Design the block that carries the belt pulley at either end of a linear axis. Datum: face toward the axis x = 0, underside z = 0, middle y = 0. The shaft lies crosswise at x = −32.5, z = 32.5.

The pulley is 40 mm over its flanges and 19.8 mm long. The belt's back runs at 19.7 mm radius, its teeth are 1.1 mm high, and they must not jump. Bearings of 28 × 7 mm sit at y = ±10 to ±17. The one at −y is held in a lid with a 34 mm spigot and a 50 × 3 mm flange, on four M3 at 21 mm radius. An 18.5 mm sleeve must reach the other bearing's inner ring from outside.

A joining angle, 38 mm wide and 6 mm thick, fills x = −6 to 0 up to z = 63.5, and z = 0 to 6 back to x = −28. Its four free corners are chamfered 2.5 mm. Its M4 screws are at y = ±4.5, z = 58.5 and at x = −21, y = ±14; M4 stop bolts pass through it at y = ±14, z = 58.5. Motor adapters use four M5 on a 41 mm square round the shaft. A foot or bracket goes on the outer end with two M5 at y = ±14, z = 29. The axis is a profile 40 mm wide; on each side, its nut slot at z = 14.5 and its groove for a switch lead at z = 25.5 must stay open at the block.

Belt pull peaks at 1,470 N toward the axis. Quantity: 2,000 a year.

The bearing seats and the lid's register have to be machined whatever the blank, so the block is milled from 6061 flat bar, 65 × 65 × 42 mm, and anodised.

A 40 mm pulley cannot pass the 34 mm lid opening. It goes in through a pocket from the inner face, 20.6 mm wide, with a slot for each flange. The pocket ends in a round wall of 20.6 mm radius, 0.9 mm from the belt's back. That is less than a tooth's height, so the belt cannot jump.

The lid's register and the blind seat are bored from the same side in one setting, which keeps the two bearings in line. Behind the blind seat a 24 mm relief keeps the wall off the inner ring, and a 19 mm hole lets the sleeve through.

The angle is let in 6 mm deep on both faces, so the outside stays flush. The corner radius of these recesses is 2.5 mm, because 3.5 mm would foul the angle's chamfered corners by 0.04 mm. Belt pull presses the block against it, so under that pull the M4 screws only hold it there. The M5 pattern is on both sides.

CAD program (FreeCAD, mm):

```python
"""Standard block."""

import FreeCAD as App
import Part
from FreeCAD import Vector

PITCH = {3: 0.5, 4: 0.7, 5: 0.8}
LEAD_IN = 0.3
AXIS_Z = 32.5
GUARD_R = 20.6  # the wall round each pulley leads the belt's end round and stands too close for a tooth to jump
SIDE_SLOT_Z = 14.5
BLOCK_L, BLOCK_W, BLOCK_H, BLOCK_EDGE = 65, 42, 65, 0.8
AXIS_X = -BLOCK_L / 2
BAND_W, BAND_DEEP = 12, 0.4  # label band along the top
POCKET_W, POCKET_H, FLANGE_WAY = 20.6, 46, 8  # the pulley's way in, with a slot for each flange
MOTOR_SQUARE, MOTOR_TAP = 41, 7  # four M5 for the motor adapter
MOTOR_HOLES = [(AXIS_X + i * MOTOR_SQUARE / 2, AXIS_Z + k * MOTOR_SQUARE / 2) for i in (-1, 1) for k in (-1, 1)]
END_HOLE_Y, END_HOLE_Z, END_HOLE_TAP = 14, 29, 7  # two M5 for a foot or bracket
STOP_Y, STOP_Z, STOP_TAP = 14, 58.5, 7.5
NUT_ENTRY_H = 9
LEAD_ENTRY_H, LEAD_ENTRY_Z = 6, 26
JOINER_T = 6
JOINER_W = 38
JOINER_H = 63.5
JOINER_FOOT = 28
JOINER_R, JOINER_PLAY, JOINER_END_PLAY = 2.5, 0.05, 0.2  # the radius clears the angle's 2.5 mm chamfers
TOP_SCREW_Y, FOOT_SCREW_X, FOOT_SCREW_Y, BLOCK_TAP = 4.5, -21, 14, 9.6
BEARING_B = 7
SEAT_D = 28.01
BEARING_IN = 10
BEARING_OUT = BEARING_IN + BEARING_B
RELIEF_D, RELIEF_DEEP, SIGHT_D = 24, 1, 19  # through the sight hole, a sleeve backs the inner ring while the shaft is pressed in
LID_D = 50
LID_T = 3
LID_SPIGOT = 34
LID_SCREW_R = 21
LID_TAP = 5.8
LID_PLAY = 0.4
LID_SCREWS = [(LID_SCREW_R, 0), (0, LID_SCREW_R), (-LID_SCREW_R, 0), (0, -LID_SCREW_R)]
PX = Vector(1, 0, 0)
NX = Vector(-1, 0, 0)
NY = Vector(0, -1, 0)
NZ = Vector(0, 0, -1)
SIDES = (-1, 1)


def hole(point, way, d, depth):
    """A hole's cylinder, from point on a face that looks along way."""
    return Part.makeCylinder(d / 2, depth, Vector(*point), way * -1)


def lead_in(point, way, d, size=LEAD_IN):
    return Part.makeCone(d / 2 + size, d / 2 - size, 2 * size, Vector(*point), way * -1)


def drill_depth(m, depth):
    return round(depth + 1.5 * PITCH[m] + 0.15, 1)


def tapped(point, way, m, depth):
    return [hole(point, way, m, depth), hole(point, way, m - PITCH[m], drill_depth(m, depth))]


def recess(size, corner, radius, depth):
    """A pocket with round corners; the edges as long as its depth are rounded."""
    box = Part.makeBox(*size, Vector(*corner))
    return box.makeFillet(radius, [e for e in box.Edges if abs(e.Length - depth) < 1e-6])


def bar_section(bottom, top, band, edge):
    """The block's section: chamfered edges and a band along the top."""
    w, b = BLOCK_W / 2, band / 2
    outline = [
        (-w + edge, bottom),
        (w - edge, bottom),
        (w, bottom + edge),
        (w, top - edge),
        (w - edge, top),
        (b, top),
        (b, top - BAND_DEEP),
        (-b, top - BAND_DEEP),
        (-b, top),
        (-w + edge, top),
        (-w, top - edge),
        (-w, bottom + edge),
    ]
    points = [Vector(0, y, z) for y, z in outline]
    return Part.Face(Part.makePolygon(points + points[:1]))


def flange_slot(y, depth):
    """The way in for one flange."""
    r = FLANGE_WAY / 2
    c = POCKET_H / 2 - r
    wire = Part.Wire([
        Part.LineSegment(Vector(-c, y - r, 0), Vector(c, y - r, 0)).toShape(),
        Part.Arc(Vector(c, y - r, 0), Vector(c + r, y, 0), Vector(c, y + r, 0)).toShape(),
        Part.LineSegment(Vector(c, y + r, 0), Vector(-c, y + r, 0)).toShape(),
        Part.Arc(Vector(-c, y + r, 0), Vector(-c - r, y, 0), Vector(-c, y - r, 0)).toShape(),
    ])
    return Part.Face(wire).extrude(Vector(0, 0, depth))


def pulley_room(depth):
    """The round room of a pulley and its straight way in; y lies along the shaft and z points out of the mouth."""
    width = POCKET_W - FLANGE_WAY
    way_in = Part.makeBox(2 * GUARD_R, width, depth, Vector(-GUARD_R, -width / 2, 0))
    way_in = way_in.multiFuse([flange_slot(s * width / 2, depth) for s in SIDES]).removeSplitter()
    room = Part.makeCylinder(GUARD_R, POCKET_W, Vector(0, -POCKET_W / 2, 0), Vector(0, 1, 0))
    return way_in.fuse(room).removeSplitter()


JOINER_SEAT_W = JOINER_W + 2 * JOINER_PLAY
STOPS_AT, TOP_SCREWS = ([(s * y, STOP_Z) for s in SIDES] for y in (STOP_Y, TOP_SCREW_Y))
FOOT_SCREWS = [(FOOT_SCREW_X, s * FOOT_SCREW_Y) for s in SIDES]


def block_body():
    """The block without its bores and threads for bearings and lid."""
    body = bar_section(0, BLOCK_H, BAND_W, BLOCK_EDGE).extrude(NX * BLOCK_L)
    height = JOINER_H + JOINER_END_PLAY
    foot = JOINER_FOOT + JOINER_END_PLAY
    room = pulley_room(BLOCK_L / 2)
    room.Placement = App.Placement(Vector(AXIS_X, 0, AXIS_Z), App.Rotation(Vector(0, 1, 0), 90))
    tools = [
        recess((JOINER_T, JOINER_SEAT_W, 2 * height), (-JOINER_T, -JOINER_SEAT_W / 2, -height), JOINER_R, JOINER_T),
        recess((2 * foot, JOINER_SEAT_W, JOINER_T), (-foot, -JOINER_SEAT_W / 2, 0), JOINER_R, JOINER_T),
        room,
    ]
    for y, z in STOPS_AT:
        tools += tapped((-JOINER_T, y, z), PX, 4, STOP_TAP)
    for y, z in TOP_SCREWS:
        tools += tapped((-JOINER_T, y, z), PX, 4, BLOCK_TAP)
    for x, y in FOOT_SCREWS:
        tools += tapped((x, y, JOINER_T), NZ, 4, BLOCK_TAP)
    for s in SIDES:
        tools += tapped((-BLOCK_L, s * END_HOLE_Y, END_HOLE_Z), NX, 5, END_HOLE_TAP)
    for s in SIDES:
        for x, z in MOTOR_HOLES:
            tools += tapped((x, s * BLOCK_W / 2, z), Vector(0, s, 0), 5, MOTOR_TAP)
        for z, height in ((SIDE_SLOT_Z, NUT_ENTRY_H), (LEAD_ENTRY_Z, LEAD_ENTRY_H)):  # ways into the profile's slot and groove
            width = BLOCK_W - JOINER_W + 2
            corner = Vector(-JOINER_T, s * BLOCK_W / 2 - width / 2, z - height / 2)
            tools.append(Part.makeBox(2 * JOINER_T, width, height, corner))
    for tool in tools:
        body = body.cut(tool)
    return body.removeSplitter()


part = block_body()
face = (AXIS_X, -BLOCK_W / 2, AXIS_Z)
bores = [
    hole(face, NY, LID_D + LID_PLAY, LID_T),
    hole(face, NY, LID_SPIGOT, BLOCK_W / 2),
    hole(face, NY, SEAT_D, BLOCK_W / 2 + BEARING_OUT),
    hole(face, NY, RELIEF_D, BLOCK_W / 2 + BEARING_OUT + RELIEF_DEEP),
    hole(face, NY, SIGHT_D, BLOCK_W),
    lead_in((AXIS_X, POCKET_W / 2, AXIS_Z), NY, SEAT_D),
    lead_in((AXIS_X, LID_T - BLOCK_W / 2, AXIS_Z), NY, LID_SPIGOT),
]
for x, z in LID_SCREWS:
    bores += tapped((AXIS_X + x, LID_T - BLOCK_W / 2, AXIS_Z + z), NY, 3, LID_TAP)
for bore in bores:
    part = part.cut(bore)

result = part.removeSplitter()
Part.show(result)
```
